Eight spacers hold the steel flange of a hot chamber 5 mm behind an oven's front panel and must pass as little heat to it as they can; with 400 ovens a year, 3,200 are needed. An M4 screw goes through each, 176 mm from the chamber's axis, threaded into the flange and loose in the panel, and moves outward by about 0.5 mm as the chamber heats to 200 °C. The screws clamp the spacers, which together carry 157 N of weight across their faces; the flange ends 8.5 mm from the nearest screws' axes and may reach 280 °C after a fault.

Plastics would creep under a clamped screw at these temperatures, and metal would conduct too well. Mica sheet stands the heat and stays hard. With about 0.3 W/m K, and 150 K between flange and panel, one washer passes 0.3 × 133e-6 / 0.005 × 150 = 1.2 W. Stainless steel would pass some fifty times as much.

The washer is 14 mm across, so it stays 1.5 mm inside the flange's edge. It carries little: 157 / 8 = 20 N each, by friction between the clamped faces. Its thickness is the 5 mm gap.

The hole is 5.2 mm, which leaves an M4 screw 0.6 mm each way. The screw can then move its 0.5 mm with the flange even if the washer sticks to the panel, and doesn't split it.

Hard mica 5 mm thick is too much for a steel-rule die, which would crack it and part its layers. The rings are milled from the sheet with a carbide cutter, which needs no die; at about a minute each, 3,200 take some 53 hours a year.

The part in build123d (millimetres):

```python
"""Heat break."""

from build123d import *

BREAK_D, BREAK_HOLE, BREAK_T = 14, 5.2, 5  # mica washers keep the chamber's heat from the front panel; the holes leave the M4 screws 0.6 each way
UP = (Align.CENTER, Align.CENTER, Align.MIN)
CUT = Mode.SUBTRACT


def disc(d, z0, z1, at=((0, 0),), mode=Mode.ADD):
    with Locations(*[(x, y, z0) for x, y in at]):
        Cylinder(d / 2, z1 - z0, align=UP, mode=mode)


def bore(d, z0, z1, at=((0, 0),)):
    disc(d, z0, z1, at, CUT)


outside = BREAK_D
inside = BREAK_HOLE
length = BREAK_T
edge = 0

with BuildPart() as sleeve:
    disc(outside, 0, length)
    bore(inside, 0, length)
    if edge:
        chamfer(sleeve.faces().sort_by(Axis.Z)[-1].edges(), edge)

result = sleeve.part
```
